Two coils share each of the twelve slots of a servo motor's stator and can belong to different phases of a drive with a 560 V link, so something must part them over their whole length, at up to 150 °C and in impregnating resin. The free lane between them is 2.6 mm wide and runs from a slot wedge 37.5 mm from the shaft's axis to the slot liner's floor at 54.65 mm; the core is 165 mm long, the coils stand 16 mm out at each end, and leads cross 6 mm beyond the coils at the rear. The part goes in from one end after winding, and 36,000 are needed a year.

This is a flat strip, die cut from PPSU sheet, which insulates, stands the heat and is stiff enough to be pushed through a 165 mm core.

It is 2 mm thick in the 2.6 mm lane. The 0.3 mm on each side lets it slide past wires that do not lie quite flat, and resin can fill the gap. Its 17 mm width reaches from the wedge to 0.15 mm short of the liner's floor, so no wire can get round its edge.

The coils are 197 mm long over their heads. At 205 mm the strip stands 4 mm past them at each end, which lengthens the path from one phase to the other and still clears the crossing leads. All four corners are cut off by 2 mm, so either end can lead.

CAD program (OpenSCAD, mm):

```openscad
// Phase separator, flat on z = 0.
//
// x runs outward from the shaft and y along it; the origin lies 46 from the shaft's axis, at the middle of the core's length.

$fn = 96;

STACK = 165;
STACK_START = 58;
STACK_END = STACK_START + STACK;
COIL_IN = 37.5;
COIL_BUILD = 7;
SEPARATOR_T = 2;
SEPARATOR_OUT = 54.5;
SEPARATOR_PROUD = 4;
SEPARATOR_NOSE = 2;
SADDLE_H = 9;
HEAD = STACK_END + SADDLE_H + COIL_BUILD;  // the rear winding head's end
COIL_L = 2 * (HEAD - STACK_START) - STACK;

// A closed outline from its half above the x axis.
function mirrored(half) =
    concat(half, [for (k = [len(half) - 1 : -1 : 0]) [half[k][0], -half[k][1]]]);

// From the wedge to the liner's floor, and past both winding heads; its corners are cut off to lead it in.
module separator_outline() {
    x = (SEPARATOR_OUT - COIL_IN) / 2;
    y = COIL_L / 2 + SEPARATOR_PROUD;
    polygon(mirrored([
        [x, y - SEPARATOR_NOSE],
        [x - SEPARATOR_NOSE, y],
        [SEPARATOR_NOSE - x, y],
        [-x, y - SEPARATOR_NOSE]
    ]));
}

linear_extrude(SEPARATOR_T)
    separator_outline();
```
